An underwater gripper needs a body between its motor and its jaws. From the rear face: a motor plate's 21.95 mm spigot enters 7 mm, with two M3 side screws at 4 mm; an M3 set screw at 9.5 mm, tightened through the arm's side, locks the lead screw to the motor's shaft; two 18 mm thrust bearings fill 15 to 28 mm; a drive nut 13.85 mm across and 34 mm long, with a 2 mm buffer at each end, travels 12 mm ahead of them, kept from turning by a 3 mm pin at 46 mm. An 8 mm rod runs on to the front at 242 mm, through two 8 x 12 x 3 mm U-cups and an 11.95 mm bush, which enters 4 mm. Two M2.5 screws, 8.5 mm off the axis, hold the jaws' head there. A dry housing of 32 mm outside seals on the arm and ends at 64 mm. Its bore is 28 mm as far as 46 mm, then 28.5 mm for the seal, and 29.5 mm over the last 7 mm, where two M3 side screws at 59.5 mm hold it. Clamps of 22 mm bore hold the arm at 80 to 100 and 139 to 145 mm. The rod pulls 300 N; the jaws may take 53 N sideways, 114 mm ahead of the front. Sea pressure is 1.5 MPa. 60 a year.

Everything lies on one axis, so the arm is turned from 6061-T6 bar with its bores in line.

From the rear the bore steps down: 22 mm for the plate, 18.05 mm for the bearings with a circlip groove behind them, and 14 mm for the nut. The nut's bore is 50 mm long: nut, stroke and both buffers. An 11 mm bore then continues to 143 mm, which leaves only about 90 mm of deep 8.5 mm drilling round the rod.

At the front each U-cup has its own 3.5 mm gland. A 1.5 mm land between them bears the sea's 95 N on the outer seal, which would otherwise crush the inner one's lips.

Outside, an O-ring plug and a 32 mm collar meet the housing, and the arm then tapers to 22 mm for the clamps. A 53 N knock at the jaws bends it with about 11 N m at the front clamp, or 11 MPa.

CAD program (build123d, mm):

```python
"""Gripper arm. X runs forward along its axis, and its rear face is at x = -22: add 22 to x for distances from that face."""

import math
from collections import namedtuple
from build123d import *

SIDES = (-1, 1)  # starboard, port
X = Vector(1, 0, 0)
Z = Vector(0, 0, 1)
PITCH = {2: 0.4, 2.5: 0.45, 3: 0.5, 4: 0.7, 5: 0.8, 6: 1, 8: 1.25}  # ISO coarse threads
CLEAR = {2: 2.4, 2.5: 2.9, 3: 3.4, 4: 4.5, 5: 5.5, 6: 6.6}  # ISO 273 medium holes
SINK = 6.72  # head of an ISO 10642 M3 screw
POINT = 0.3  # height of a 118 degree drill point, per diameter
Drilled = namedtuple("Drilled", "at along d depth tap tap_depth pitch countersink ream", defaults=(0, 0, 0, 0, 0))


def tapped(at, along, size, reach, pitch=0):
    """A tapped hole that a screw enters by reach."""
    pitch = pitch or PITCH[size]
    return Drilled(Vector(at), Vector(along), round(size - pitch, 2), reach + 3.5 * pitch, size, reach + 1.6 * pitch, pitch)


def drilled(at, along, d, depth, countersink=0):
    return Drilled(Vector(at), Vector(along), d, depth, countersink=countersink)


def reamed(at, along, d, depth):
    return Drilled(Vector(at), Vector(along), round(d - 0.19, 1), depth + 1, ream=d)


def radial(angle):
    """The way out from the X axis, turned from Y toward Z."""
    return Vector(0, math.cos(math.radians(angle)), math.sin(math.radians(angle)))


def around(x, d, angles):
    """Places on a diameter, each with its way in."""
    return [(X * x + radial(a) * d / 2, -radial(a)) for a in angles]


def stepped(start, *steps, edge=0.4, bore=False):
    """The (x, diameter) points of a turned face, from (diameter, to x) steps. Its proud corners are chamfered."""
    way, points = (-1 if bore else 1), []
    for k, (d, end) in enumerate(steps):
        before = way * (d - steps[k - 1][0]) if k else math.inf
        after = way * (d - steps[k + 1][0]) if k + 1 < len(steps) else math.inf
        first, last = (round(min(edge, rise / 4), 1) if d and rise > 0 else 0 for rise in (before, after))
        points += [(start, d - way * 2 * first), (start + first, d)] if first else [(start, d)]
        points += [(end - last, d), (end, d - way * 2 * last)] if last else [(end, d)]
        start = end
    return points


HULL_D = 110
TUBE_D = 32
PLUG_SEAT = 28.5
PLUG_LENGTH = 16
PLUG_SCREW_X = 4.5
GROOVE_WIDTH = 2.7
PLUG_RELIEF, PLUG_RELIEF_LENGTH, SMALL_LEAD_IN = 29.5, 7, 1.4
PLUG_D, PLUG_STEP_D = PLUG_SEAT - 0.05, PLUG_RELIEF - 0.1
PLUG_OUT = [(-PLUG_LENGTH, PLUG_D - 1), (SMALL_LEAD_IN - PLUG_LENGTH, PLUG_D), (-PLUG_RELIEF_LENGTH - 0.5, PLUG_D), (-PLUG_RELIEF_LENGTH, PLUG_STEP_D), (0, PLUG_STEP_D)]
PLUG_GROOVE = (-12.7, GROOVE_WIDTH, 25.3)


def plug_holes(x, angles, screw=5):
    """Blind holes for screws of this length."""
    return [tapped(*place, 3, screw - (TUBE_D - PLUG_STEP_D) / 2) for place in around(x, PLUG_STEP_D, angles)]


BOTH_SIDES = (0, 180)
PIN_D = 3
ARM_D = 22
ARM_END = 220
ARM_SHOULDER = 42
STROKE = 12
ARM_START, ARM_TAIL_D, PLATE_BORE, PLATE_BORE_END, NUT_BORE, ROD_WAY = -22, 27.5, 22, -10, 14, 8.5
THRUST_D = 18
THRUST_WIDTH = 5.5
SCREW_COLLAR_START = -1.5
SCREW_COLLAR_END = 0.5
THRUST_END = SCREW_COLLAR_END + THRUST_WIDTH
BUFFER_THICK = 2
NUT_END = 42
NUT_BORE_END = NUT_END + STROKE + BUFFER_THICK
ROD_D, ROD_SEAL_D, ROD_SEAL_WIDTH, ROD_SEAL_X, DEEP_BORE, DEEP_BORE_END = 8, 12, 3, 212.5, 11, 121
ROD_GLAND, ROD_LAND = ROD_SEAL_WIDTH + 0.5, 1.5  # each U-cup has a gland of its own, and the land between them bears the outer one's heel
ROD_SEAL_GROOVE = (ROD_SEAL_X - ROD_LAND - ROD_GLAND, ROD_GLAND, ROD_SEAL_D)
ARM_OUT = stepped(ARM_START, (ARM_TAIL_D, 0))[:2] + [(ARM_SHOULDER - PLUG_LENGTH, ARM_TAIL_D)] + [(ARM_SHOULDER + x, d) for x, d in PLUG_OUT[1:]] + [(ARM_SHOULDER, TUBE_D), (ARM_SHOULDER + 3, TUBE_D), (ARM_SHOULDER + 9, ARM_D), (ARM_END - 0.4, ARM_D), (ARM_END, ARM_D - 0.8)]
ARM_REAR_IN = stepped(ARM_START, (PLATE_BORE, PLATE_BORE_END), (THRUST_D + 0.05, THRUST_END), (NUT_BORE, NUT_BORE_END), bore=True)[:-2] + [(NUT_BORE_END, NUT_BORE), (NUT_BORE_END, DEEP_BORE), (DEEP_BORE_END, DEEP_BORE)]
ARM_FRONT_IN = [(ROD_SEAL_X, ROD_WAY), (ROD_SEAL_X, ROD_SEAL_D), (ARM_END - 1, ROD_SEAL_D), (ARM_END, ROD_SEAL_D + 0.6)]
ARM_IN = ARM_REAR_IN + [(DEEP_BORE_END + POINT * (DEEP_BORE - ROD_WAY), ROD_WAY)] + ARM_FRONT_IN
ARM_GROOVE = (ARM_SHOULDER + PLUG_GROOVE[0], *PLUG_GROOVE[1:])
CIRCLIP_GROOVE = (SCREW_COLLAR_START - THRUST_WIDTH - 1.1, 1.1, 19)  # DIN 472 18 x 1
PLATE_SCREW_X = ARM_START + 4
HUB_SCREW_X = -12.5
KEY_X = 24
HEAD_SCREW_Y = 8.5
ARM_SIDE_HOLES = plug_holes(ARM_SHOULDER - PLUG_SCREW_X, BOTH_SIDES) + [drilled(*place, CLEAR[3], 4.5, SINK + 0.4) for place in around(PLATE_SCREW_X, ARM_TAIL_D, BOTH_SIDES)]
ARM_SIDE_HOLES += [drilled((HUB_SCREW_X, 0, ARM_TAIL_D / 2), -Z, 3.4, 5), reamed((KEY_X, 0, ARM_TAIL_D / 2), -Z, PIN_D + 0.03, 9)]  # the key pin is free in its hole and the housing keeps it in
ARM_END_HOLES = [tapped((ARM_END, side * HEAD_SCREW_Y, 0), -X, 2.5, 6.5) for side in SIDES]


def half_section(outside, inside=None):
    """What is revolved about X, from (x, diameter) points. A third number is the radius of an arc that reaches the point."""
    inside = inside or [(outside[0][0], 0), (outside[-1][0], 0)]
    with BuildSketch() as section:
        with BuildLine():
            for points in (outside, inside, [outside[0][:2], inside[0][:2]], [outside[-1][:2], inside[-1][:2]]):
                for a, b in zip(points, points[1:]):
                    if len(b) == 3:
                        RadiusArc((a[0], a[1] / 2), (b[0], b[1] / 2), b[2])
                    elif math.dist(a[:2], b) > 1e-6:
                        Line((a[0], a[1] / 2), (b[0], b[1] / 2))
        make_face()
    return section.sketch


def cut_grooves(*grooves, to=HULL_D):
    """Grooves (x, width, root diameter), open toward the diameter to."""
    for x, width, d in grooves:
        revolve(half_section([(x, max(d, to)), (x + width, max(d, to))], [(x, min(d, to)), (x + width, min(d, to))]), Axis.X, mode=Mode.SUBTRACT)


def cut_holes(holes):
    for hole in holes:
        d = hole.ream or hole.d
        wall = [(0, hole.tap), (hole.tap_depth, hole.tap), (hole.tap_depth, d)] if hole.tap else [(0, d)]
        if hole.countersink:
            wall = [(0, hole.countersink), ((hole.countersink - d) / 2, d)]
        section = half_section(wall + [(hole.depth, d), (hole.depth + POINT * d, 0)])
        revolve(along(hole.at, hole.along) * section, Axis(hole.at, hole.along), mode=Mode.SUBTRACT)


def along(at, way, up=None):
    """The place that lays a piece's X along way."""
    way = Vector(way)
    return Plane(at, x_dir=way, z_dir=up or (Z if abs(way.X) > 0.5 else X)).location


with BuildPart() as arm:
    revolve(half_section(ARM_OUT, ARM_IN), Axis.X)
    cut_grooves(ARM_GROOVE)
    cut_grooves(CIRCLIP_GROOVE, to=NUT_BORE)
    cut_grooves(ROD_SEAL_GROOVE, to=ROD_D)
    cut_holes(ARM_SIDE_HOLES + ARM_END_HOLES)

result = arm.part
```
